This part joins a wind rotor to the magnet rotor of its generator. Heights count upward from the underside of the lower bearing.

- Two 6204 bearings, 20 mm bore and 14 mm wide: at 0 to 14 and 34 to 48.
- Magnet rotor's core: 25 mm bore, at 15.5 to 28.
- Loose sleeve under a seal, 20 mm bore: 48 to 60.5.
- Hub plate: 20 mm bore with a 6 mm keyway, 60.5 to 78.5.
- Washers up to 85, then an M16 dome nut with 19.2 mm of thread room.
- Cables cross below; keep within 6 mm under the datum.
- Loads: 800 N sideways at height 96 in a storm; 30 N m when the generator brakes.
- Speeds up to 530 rpm in service, and up to 1400 rpm when the rotor runs free in a lasting storm. Damp air at the upper end.
- 4,000 a year.

Bending is greatest in the upper bearing: 800 N × 55 mm on 20 mm diameter gives 56 MPa. C45 bears some 300, so the bearings' own bore sets the size.

The shaft is turned from both ends, and the bearing and core seats are ground between centres, with reliefs for the wheel. A 28 mm collar separates core and upper bearing and stops both. The core's seat is 25.05 mm, a press fit that holds several times the 30 N m. Its lower shoulder stops the lower bearing, which a circlip in a 19 mm groove secures.

Above the upper bearing the diameter drops to 19.97 mm, so sleeve and hub slide on. A keyway 14 mm long and 3.5 mm deep drives the hub. The 20 mm part ends 1 mm below the hub's top, so the nut clamps the hub and not the step. The thread ends 1.7 mm short of the dome's bottom. Both ends are zinc plated.

CAD program (build123d, mm):

```python
"""Shaft. z = 0 lies 20.5 mm above the underside of the lower bearing."""

import math
from build123d import *

ON = (Align.CENTER, Align.CENTER, Align.MIN)
ARM_Z = 1250  # above the floor
ROOT_H = 35
EDGE = 0.5
HUB_TOP = ARM_Z - ROOT_H / 2
SEAM_Z = ARM_Z - 75.5
BEARING_BORE = 20
BEARING_W = 14
LOWER_BEARING_Z, UPPER_BEARING_Z = -20.5, 13.5
CORE_BORE = 25
CORE_HUB_Z = (-5, 7.5)
SHAFT_COLLAR_D, SHAFT_THREAD, SHAFT_THREAD_L, SHAFT_TAIL = 28, 16, 25, 4
SHAFT_RELIEF_D, SHAFT_RELIEF_W, SHAFT_LEAD, TAIL_LEAD = 13, 4, 1.5, 0.8
WHEEL_RELIEF, WHEEL_RELIEF_W, CENTRE_D = 0.5, 2, 4  # for grinding between centres
BEARING_GRIP, CORE_GRIP = 0.01, 0.05  # on the diameter
HUB_PLAY = 0.03
SHAFT_STEP = HUB_TOP - SEAM_Z - 1
SHAFT_TOP, SHAFT_END, CORE_SEAT_Z = SHAFT_STEP + SHAFT_THREAD_L, LOWER_BEARING_Z - SHAFT_TAIL, LOWER_BEARING_Z + BEARING_W
KEY_B = 6
KEY_L = 14
KEY_IN_SHAFT = 3.5
KEY_Z = SHAFT_STEP - 9.5
SLEEVE_Z = UPPER_BEARING_Z + BEARING_W
CLIP_GROOVE_D = 19
CLIP_GROOVE_W = 1.3


def lean(height, angle):
    return height * math.tan(math.radians(angle))


def facing_down(z):
    return Plane((0, 0, z), x_dir=(1, 0, 0), z_dir=(0, 0, -1))


journal, plain = BEARING_BORE + BEARING_GRIP, BEARING_BORE - HUB_PLAY
steps = [  # diameter, up to z
    (plain, LOWER_BEARING_Z - CLIP_GROOVE_W),
    (CLIP_GROOVE_D, LOWER_BEARING_Z),
    (journal, CORE_SEAT_Z - WHEEL_RELIEF_W),  # 20 k5
    (BEARING_BORE - WHEEL_RELIEF, CORE_SEAT_Z),
    (CORE_BORE + CORE_GRIP, CORE_HUB_Z[1] - WHEEL_RELIEF_W),
    (CORE_BORE - WHEEL_RELIEF, CORE_HUB_Z[1]),
    (SHAFT_COLLAR_D, UPPER_BEARING_Z),
    (BEARING_BORE - WHEEL_RELIEF, UPPER_BEARING_Z + WHEEL_RELIEF_W),
    (journal, SLEEVE_Z),  # 20 k5
    (plain, SHAFT_STEP),
    (SHAFT_RELIEF_D, SHAFT_STEP + SHAFT_RELIEF_W),
    (SHAFT_THREAD, SHAFT_TOP),
]
with BuildPart() as shaft:
    for start, (d, end) in zip([SHAFT_END] + [z for _, z in steps], steps):
        with Locations((0, 0, start)):
            Cylinder(d / 2, end - start, align=ON)
    for z, size in ((SHAFT_END, TAIL_LEAD), (CORE_SEAT_Z, EDGE), (SHAFT_STEP, EDGE), (SHAFT_TOP, SHAFT_LEAD)):
        chamfer(shaft.edges().filter_by(GeomType.CIRCLE).filter_by(lambda e: abs(e.arc_center.Z - z) < 0.01).sort_by(SortBy.RADIUS)[-1], size)
    with Locations(Plane.XY.offset(SHAFT_END), facing_down(SHAFT_TOP)):
        Cone(CENTRE_D / 2, 0, lean(CENTRE_D / 2, 60), align=ON, mode=Mode.SUBTRACT)
    with BuildSketch(Plane.YZ.offset(BEARING_BORE / 2 - KEY_IN_SHAFT)):
        with Locations((0, KEY_Z)):
            SlotOverall(KEY_L, KEY_B, rotation=90)
    extrude(amount=KEY_B, mode=Mode.SUBTRACT)

result = shaft.part
```
